In a robot arm's joint, the slow output's angle must be carried back through the hollow motor shaft to an encoder at the far end, and the joint's wires, a loose 4.8 mm bundle that twists, must be kept off that motor shaft. Distances run from the shoulder of the output hub, whose socket is 15.06 mm wide and 6 mm deep: a rubber lip seal rubs at 34.5 to 37.5 mm, a 15 × 21 × 4 mm ball bearing sits at 111.9 to 115.9 mm, and an encoder ring of 15 mm bore at 116.3 to 121.3 mm. An insulating bush, 11.94 mm outside and 11.2 mm inside, is bonded into the hub and lines the first 6 mm of the piece's bore. The motor shaft round it has a 20 mm bore and turns at up to 3,700 rpm, carrying seal and bearing with it; the piece passes on only their drag, in some grease, and 600 are needed a year.

Everything on the outside wants one diameter, so a plain tube does it: precision 42CrMo4, sawn, hardened and ground to 14.99 mm over its whole length. That slides into bearing and encoder ring with 0.01 mm of play, and leaves a thin gap for adhesive in the hub's socket. The bearing holds the tube true while the bond cures.

The lip seal rubs at π × 0.015 × 3,700 / 60 = 2.9 m/s, which would groove soft steel or aluminium.

The bore is 12 mm, which takes the bush. It leaves a 1.5 mm wall, and 3.6 mm of room all round the wires when they are centred (3.2 mm in the bush), so they can twist freely. To the motor shaft there is 2.5 mm. Nothing lines the bore's far edge, where the wires come out, and a sharp one could cut their insulation, so it is rounded to 0.5 mm.

The length of 121.3 mm ends flush with the encoder ring. A 0.25 mm chamfer outside that end leads the ring and bearing on; shoulders or grooves are not needed. The same end goes through the lip seal first, and for this the chamfer is too small: it narrows the tube to 14.49 mm, where the lip wants a lead-in from about 13 mm. So the tube is fitted with a smooth, greased plastic cone plugged into its bore, no wider than the tube, which opens the lip and is drawn out at the far end.

CAD program (FreeCAD, mm):

```python
"""Large output shaft."""

import FreeCAD as App
import Part
from FreeCAD import Vector


class LARGE:
    face = -75.5
    tube = 15
    way = 12
    carrier_top = 28
    clutch = (25.3, 32, 1.2, 2)
    clip = (23.9, 1.2, 3, 4.4)  # DIN 471: groove, thickness, back, lug
    clip_edge = 1.7


HUB_T = 2
SLIDE = 0.02
STAR_T = 1.5
LINING_T = 0.5
CLUTCH_T = 1
SHIM_T = 0.5
CLIP_PLAY = 0.1
RING_T = 5
RING_GAP = 0.4


def outline(rows):
    """Radius and z round a turned section, from rows of diameter, z and an optional chamfer."""
    points, out = [Vector(row[0] / 2, 0, row[1]) for row in rows], []
    for k, (row, p) in enumerate(zip(rows, points)):
        beside = (points[k - 1], points[(k + 1) % len(points)])
        out += [p + (q - p).normalize() * row[2] for q in beside] if len(row) > 2 else [p]
    return out


def turned(rows):
    points = outline(rows)
    section = Part.Face(Part.makePolygon(points + points[:1]))
    return section.revolve(Vector(0, 0, 0), Vector(0, 0, 1), 360)


def output_shaft_length(s):
    return tail_z(s) + RING_GAP + RING_T - s.face - HUB_T


def output_shaft_rows(s):
    d, length = s.tube - SLIDE / 2, output_shaft_length(s)
    return [(s.way, 0), (d, 0), (d, length, 0.25), (s.way, length)]  # the chamfer leads bearing and ring on; a fitting cone opens the lip seal


def star_z(s):
    return s.carrier_top + 1


def clutch_z(s):
    """Where the clutch's two plates lie, each with a lining between it and the star wheel."""
    return star_z(s) - LINING_T - CLUTCH_T, star_z(s) + STAR_T + LINING_T


def ring_z(s):
    return clutch_z(s)[1] + CLUTCH_T + s.clutch[3] + SHIM_T


def groove_z(s):
    return ring_z(s) + RING_T - CLIP_PLAY, ring_z(s) + RING_T + s.clip[1]


def tail_z(s):
    return groove_z(s)[1] + s.clip_edge


s = LARGE

piece = turned(output_shaft_rows(s))
bore_end = [
    e for e in piece.Edges
    if isinstance(e.Curve, Part.Circle)
    and abs(e.CenterOfMass.z - output_shaft_length(s)) < 1e-4
    and abs(e.Curve.Radius - s.way / 2) < 1e-4
]
piece = piece.makeFillet(0.5, bore_end)  # the bore's far edge, where the wires come out

result = piece
Part.show(result)
```
